Four identical columns carry the upper deck of a 1 m tall stage robot. Heights are from the floor. The lower plate's top face is at 241 mm and the upper plate's underside at 464 mm. The columns stand on a rectangle of 170 × 205 mm. Both plates have 5.5 mm holes there; M5 screws come from below and from above, and reach 8 and 9 mm into the column.

When the robot is lifted by its upper deck, the four share 300 N in tension. A visitor's push of 40 N at 800 mm height adds about 66 N to each, up or down. Nothing else touches them. A lid on the lower plate ends 12 mm from the front columns' axes, so there is room for 22 mm square. Eight a year.

Strength is no issue: 75 N in tension on about 185 mm² is 0.4 MPa, and the push bends each column with only 10 × 223 / 2 = 1,100 N·mm. What counts is a square end, a good thread and little work. Slotted aluminium profile, 20 × 20 mm, gives all three from stock. A solid bar would be heavier, and a plain tube would need plugs to take the threads.

The length is 464 − 241 = 223 mm, sawn square. All four should be cut at one stop, because a difference in length would rock the upper plate. The profile's 4.2 mm core hole is tapped M5, 14 mm deep at each end, which leaves at least 5 mm beyond the screws' tips. The 20 mm square end gives each plate a broad seat, so the columns stand upright without brackets.

The part in FreeCAD (millimetres):

```python
"""Post. The origin is the middle of its lower end, 241 mm above the floor."""

import FreeCAD as App
import Part
from FreeCAD import Vector

DECK_Z = 237
ADAPTER_T = 4
ADAPTER_TOP = DECK_Z + ADAPTER_T
PROFILE = 20
UPPER_Z = 464
POST_THREAD = 14
TAP_DRILL = {3: 2.5, 4: 3.3, 5: 4.2}


def profile_outline():
    """20 x 20 aluminium profile with four 6 mm slots."""
    half = PROFILE / 2
    side = [(half, -half), (half, -3), (half - 1.8, -3), (half - 1.8, -5.5), (6.6, -5.5), (4, -2.9), (4, 2.9), (6.6, 5.5), (half - 1.8, 5.5), (half - 1.8, 3), (half, 3)]
    return [Vector(c * x - s * y, s * x + c * y, 0) for c, s in ((1, 0), (0, 1), (-1, 0), (0, -1)) for x, y in side]


length = UPPER_Z - ADAPTER_TOP
points = profile_outline()
post = Part.Face(Part.makePolygon(points + points[:1])).extrude(Vector(0, 0, length))
post = post.cut(Part.makeCylinder(TAP_DRILL[5] / 2, length))
for z in (0, length):
    post = post.cut(Part.makeCylinder(2.5, 2 * POST_THREAD, Vector(0, 0, z - POST_THREAD)))

result = post
Part.show(result)
```
